Keep a motorcycle foot lever from sliding off its pivot.

The lever's hub is 25 mm across and has a 17 mm bush pressed into it. It turns on a fixed steel sleeve, 15 mm outside and 8.2 mm bore, which ends 0.3 mm proud of the hub. An M8 button screw, head 14 mm across, passes through the sleeve and clamps this piece against the sleeve's end with about 12.5 kN.

Requirements:
- overlap the hub itself, not only the bush, all round;
- stay flat under the clamp load, so that the lever keeps its play;
- keep the screw's head central;
- resist rain, salt and occasional rubbing by the hub;
- 1,200 pieces a year.

A 21 mm disc reaches 3 mm past the sleeve and overlaps the hub by 2 mm outside the bush, while staying inside the hub's own outline.

The clamp load passes from the screw's head almost straight into the sleeve. Under the head, 12.5 kN on the ring between 14 and 8.2 mm is about 124 MPa, which 303 stainless carries. It also needs no coating that a rubbing hub could wear through, and it turns easily, so the piece is turned and parted off from bar.

It is 3 mm thick. A cup 15 mm across and 0.5 mm deep takes the 14 mm head with 0.5 mm to spare all round, leaving 2.5 mm beneath it. The bore is 8.2 mm, like the sleeve's, and keeps the M8 screw and its head central to about 0.1 mm. The outer rim has a 0.5 mm chamfer on the visible side, and the inner face is left flat and square.

The model, in CadQuery:

```python
"""Pivot washer. The screw's head lies in the cup."""

import cadquery as cq

WASHER_D, WASHER_T, WASHER_CUP, WASHER_CUP_D, PIVOT_BORE = 21, 3, 0.5, 15, 8.2


def sleeve(d, bore, length, edge):
    return (
        cq.Workplane("XY")
        .circle(d / 2)
        .extrude(length)
        .faces(">Z")
        .edges()
        .chamfer(edge)
        .faces(">Z")
        .workplane()
        .hole(bore)
    )


washer = (
    sleeve(WASHER_D, PIVOT_BORE, WASHER_T, 0.5)
    .faces(">Z")
    .workplane()
    .hole(WASHER_CUP_D, WASHER_CUP)
)

result = washer
```
